Design the leaf that carries the heel spring of a sprung prosthetic foot. It nests behind the main spring.

Datum: top of the main spring's rear face, which leans back 4.5 degrees. That face runs 55 mm down, bends rearward (38 mm radius), turns forward round a corner 12 mm behind and 97 mm below (28.5 mm radius), then slopes down at 11.5 degrees. Leave 0.25 mm there for a film. The leaf ends 104 mm ahead.

M10 and M8 bolts clamp both leaves 11 and 36 mm down. Two M6 countersunk screws, 20 mm apart and 14 mm from the front end, hold the heel spring below; their nuts stand 2 mm proud, 7.8 mm across. A stop with two 1 mm pegs, 3.4 and 2.4 mm across and 14 mm apart, is bonded underneath, 82.5 mm from that end.

Running pulls the heel forward with 2,350 N, 59 mm below the ankle bend. Heel strike bends the leaf with 224 N m, 38 mm from its front end. Salt water, 2,000 a year.

Heel strike decides the thickness: 224 N m on 40 × 6.5 mm gives about 795 MPa, against the 1,200 MPa of carbon and epoxy. The forward pull makes 139 N m at the ankle, about 530 MPa at 37 × 6.5 mm.

The leaf is laid up and cured in a hot press, whose front tool follows the main spring's rear face. Then it is drilled and countersunk in a jig and trimmed.

The screw heads sit 0.2 mm below the top face, since the main spring lies over them. Under each 90 degree countersink, 3.6 mm of straight 8 mm hole remain, and the nut's 2 mm spigot fits there as a dowel. Round these screws every other lengthwise tape gives way to weave, which the cones cannot split.

The two peg holes differ, 3.5 and 2.5 mm, so the stop goes on one way only. The leaf narrows to 26 mm at the top. Where it leaves the clamp it is 30 mm wide, and the pull presses it against the main spring, which takes most of the moment there.

CAD program (CadQuery, mm):

```python
"""Attachment spring.

X points across the foot, Y to the heel, Z up from the floor. The brief's datum, the top of the main spring's rear face, lies at Y 33.9, Z 141.8.
The forefoot spring is the brief's main spring, and the lug is its stop.
"""

import cadquery as cq

LEAN = 4.5
SLOPE = 11.5  # back of the forefoot spring, and the attachment spring under it
SHANK_T, ATTACHMENT_T = 8.5, 6.5  # forefoot spring in the clamp; attachment spring from end to end
FILM_T = 0.25
SHANK = cq.Location((0, 12, 143.5), (1, 0, 0), -LEAN)  # leans back with the leaves, level with their tops
INSTEP = cq.Location((0, -70.5, 21.5), (1, 0, 0), SLOPE)  # under the forefoot spring, where the attachment spring ends
JOINT = INSTEP * cq.Location((0, 0, -FILM_T - ATTACHMENT_T))  # front end of the heel joint
BODY_BACK = 13.5
BOLTS = [(-11, 10, 1.5, 40, 10.2), (-36, 8, 1.25, 35, 8.2)]
LEAF_W = 40
LEAF_CORNER = 3
SEAM_Y = BODY_BACK + SHANK_T
STACK_BACK = SEAM_Y + ATTACHMENT_T
ATTACHMENT_TAPER = [(-86, LEAF_W / 2), (-53, 15.5), (-10, 13)]
SCREW_X, SCREW_Y, SCREW_TOP = 10, 14, ATTACHMENT_T - 0.2
SCREW_HEAD = 13.44
SPIGOT_D = 8
LUG_Y = 78
PEGS = [(-7, 3.5), (7, 2.5)]  # x, hole: they differ, so that the lug cannot be bonded back to front
PEG_Y = 4.5
PEG_HOLE_L = 1.3


def side(frame, y, z):
    """A point of a frame, in the foot's side view."""
    point = (frame * cq.Location((0, y, z))).toTuple()[0]
    return point[1], point[2]


def outline(corners):
    """A face with corners (u, v, radius); a radius of 0 stays sharp."""
    sketch = cq.Sketch().polygon([c[:2] for c in corners + corners[:1]])
    for u, v, radius in corners:
        if radius:
            sketch = sketch.reset().vertices(cq.NearestToPointSelector((u, v, 0))).fillet(radius)
    return sketch.reset()


def both_sides(half):
    """Corners of one half, followed by their mirror images."""
    return half + [(-x, y, radius) for x, y, radius in reversed(half)]


ATTACHMENT_FRONT = [(*side(SHANK, SEAM_Y, 0), 0), (*side(SHANK, SEAM_Y, -55), 38),
                    (*side(INSTEP, 119.2, -FILM_T), 28.6), (*side(INSTEP, 0, -FILM_T), 0)]
ATTACHMENT_BACK = [(*side(SHANK, STACK_BACK, 0), 0), (*side(SHANK, STACK_BACK, -53.7), 31.5), (*side(JOINT, 127, 0), 35.2), (*side(JOINT, 0, 0), 0)]


def workplane(frame, origin=(0, 0, 0), tilt=0):
    """A workplane at a point of a frame, tilted about X."""
    return cq.Workplane(cq.Plane(frame * cq.Location(origin, (1, 0, 0), tilt)))


def end_outline(taper, corner=LEAF_CORNER):
    """A leaf's face, with its end at the origin: full width up to the taper, narrower beyond it."""
    half = [(LEAF_W / 2, -200, 0), *[(width, z, 0) for z, width in taper], (taper[-1][1], 0, corner)]
    return outline(both_sides(half))


def joint_outline():
    """Plan of the two leaves that end at the heel joint."""
    return outline(both_sides([(LEAF_W / 2, 0, LEAF_CORNER), (LEAF_W / 2, 200, 0)]))


leaf = (
    cq.Workplane("YZ")
    .placeSketch(outline(ATTACHMENT_FRONT + ATTACHMENT_BACK[::-1]))
    .extrude(LEAF_W / 2, both=True)
    .intersect(workplane(SHANK, tilt=90).placeSketch(end_outline(ATTACHMENT_TAPER)).extrude(200, both=True))
    .intersect(workplane(JOINT).placeSketch(joint_outline()).extrude(200, both=True))
)

# Where the shank bolts cross the stack; Z points to the rear
shank_back = workplane(SHANK, (0, STACK_BACK, 0), -90)
for bolt in BOLTS:
    leaf = leaf.copyWorkplane(shank_back).pushPoints([(0, -bolt[0])]).hole(bolt[4], ATTACHMENT_T + 1)

# the heads lie under the forefoot spring
leaf = (
    leaf.copyWorkplane(workplane(JOINT, (0, SCREW_Y, SCREW_TOP + 1)))
    .pushPoints([(-SCREW_X, 0), (SCREW_X, 0)])
    .cskHole(SPIGOT_D, SCREW_HEAD + 2, 90, 10)
)

# Where the lug's pegs enter the attachment spring; Z points down
peg_plane = workplane(JOINT, (0, LUG_Y + PEG_Y, 0), 180)
for x, hole in PEGS:
    leaf = leaf.copyWorkplane(peg_plane).pushPoints([(x, 0)]).hole(hole, PEG_HOLE_L)

result = leaf
```
